The feed screw of our gear cutting machine lies in a trough in the bed. When the sliding base moves back, it uncovers the trough's front end. Please roof that end against falling chips and cutting oil.

Measure x from the outer face of the kerb's front wall, toward the base.

- **Kerb:** flat cast iron round the trough, 28 mm wide and 371 mm across outside. You may drill and tap it. The trough itself begins at x = 28 and runs past x = 600.
- **Nut bracket:** it hangs from the base into the trough. At the foremost stop it comes to x = 147.
- **Apron on the base:** at the rearmost stop it still shelters everything beyond x = 117.
- **Headroom:** the base passes 42 mm above the kerb.

Nothing rests on the roof but chips and oil. The trough has a drain, so a little seepage is allowed. We need 30 a year.

The free edge has to lie between x = 117, where the apron's shelter begins, and x = 147, where the nut bracket arrives. I put it at 141. That leaves 24 mm of overlap under the apron and 6 mm of air before the bracket.

The rest is a flat plate, 141 x 371 mm, flush with the kerb's outer faces. It carries only chips and oil, so 1.9 mm DC01 sheet is enough. It is cut by laser and powder-coated against rust, with no folds.

Six M6 button-head screws hold it, three along each side, in the middle of the 28 mm kerb. Sheet and heads together rise 1.9 + 3.3 = 5.2 mm, well below the passing base. I leave out a gasket because the trough drains what seeps in.

The model, in build123d:

```python
"""Well cover. Roofs the end of the ball screw's well that the sliding base leaves when it goes back.

The outer face of the kerb's front wall, the brief's x = 0, lies at x = -75 here; the kerb's top lies at z = 628.
"""

import math
from collections import namedtuple
from build123d import *

CUT = Mode.SUBTRACT
Screws = namedtuple("Screws", "d length grip places")  # a place is the seat of a head, its z toward the head; the thread begins grip below it


def grid_of(xs, ys, z, turn=Rot()):
    return [Pos(x, y, z) * turn for x in xs for y in ys]


SHEET = 1.9
CLEAR = {4: 4.5, 5: 5.5, 6: 6.6, 8: 9, 10: 11, 12: 13.5, 16: 17.5, 20: 22, 24: 26}
CAP_HEAD = {4: (7, 3), 5: (8.5, 4), 6: (10, 5), 8: (13, 6), 10: (16, 8), 12: (18, 10), 16: (24, 14), 20: (30, 17), 24: (36, 19)}  # ISO 4762: head, key
BED_TOP = 608
BED_WALL = 28
CHUTE_X = (-275, -75)
FEED_Y = 75
WELL_Y = (FEED_Y - 200, FEED_Y + 115)
WELL_HATCH = (683, 952)
KERB_X, KERB_Y, KERB_TOP = (CHUTE_X[1], WELL_HATCH[1] + BED_WALL), (WELL_Y[0] - BED_WALL, WELL_Y[1] + BED_WALL), BED_TOP + 20  # the kerb keeps the returning oil and its chips out of the trough
WELL_COVER_X = (KERB_X[0], 66)
KERB_ROWS = (KERB_Y[0] + BED_WALL / 2, KERB_Y[1] - BED_WALL / 2)
WELL_COVER_SCREWS = Screws(6, 12, SHEET, grid_of((-56, -2, 52), KERB_ROWS, KERB_TOP + SHEET))


def block(x, y, z, mode=Mode.ADD, r=0, along=Axis.Z):
    """A box between limits, its edges along one axis rounded."""
    box = Solid.make_box(abs(x[1] - x[0]), abs(y[1] - y[0]), abs(z[1] - z[0]), Plane((min(x), min(y), min(z))))
    add(box.fillet(r, box.edges().filter_by(along)) if r else box, mode=mode)


def outline(points, radii=()):
    """A face from its corners; radii are (corner, radius)."""
    area = sum(a[0] * b[1] - a[1] * b[0] for a, b in zip(points, [*points[1:], points[0]]))
    face = Face(Wire.make_polygon([Vector(*p) for p in (points if area > 0 else points[::-1])]))
    for corner, radius in radii:
        face = face.fillet_2d(radius, [face.vertices().sort_by_distance((*corner, 0))[0]])
    return face


def revolved(points):
    return Solid.revolve(Plane.XZ * outline([(d / 2, z) for d, z in points]), 360, Axis.Z)


def spun(points, mode=Mode.ADD, at=(Pos(),)):
    """Revolves a section of (diameter, z) about z."""
    solid = revolved(points)
    add([place * solid for place in at], mode=mode)


def turned(start, *steps, mode=Mode.ADD, at=(Pos(),), lead=0):
    """A stepped shaft or bore from z = start; each step is (diameter, z at which it ends); lead chamfers both ends."""
    points, z = [], start
    for d, end in steps:
        points, z = points + [(d, z), (d, end)], end
    if lead:
        inset, run = 2 * lead * (1 if mode == Mode.ADD else -1), math.copysign(lead, z - start)
        points = [(steps[0][0] - inset, start), (steps[0][0], start + run), *points[1:-1], (steps[-1][0], z - run), (steps[-1][0] - inset, z)]
    spun([(0, start), *points, (0, z)], mode, at)


def drill(screws, sunk=0):
    """Clearance holes, with counterbores that reach sunk above the heads' seats."""
    steps = [(CLEAR[screws.d], 0)] + [(CAP_HEAD[screws.d][0] + 2, sunk)] * bool(sunk)
    turned(-screws.grip, *steps, mode=CUT, at=screws.places)


with BuildPart() as roof:
    block(WELL_COVER_X, KERB_Y, (KERB_TOP, KERB_TOP + SHEET), r=6)
    drill(WELL_COVER_SCREWS)

result = roof.part
```
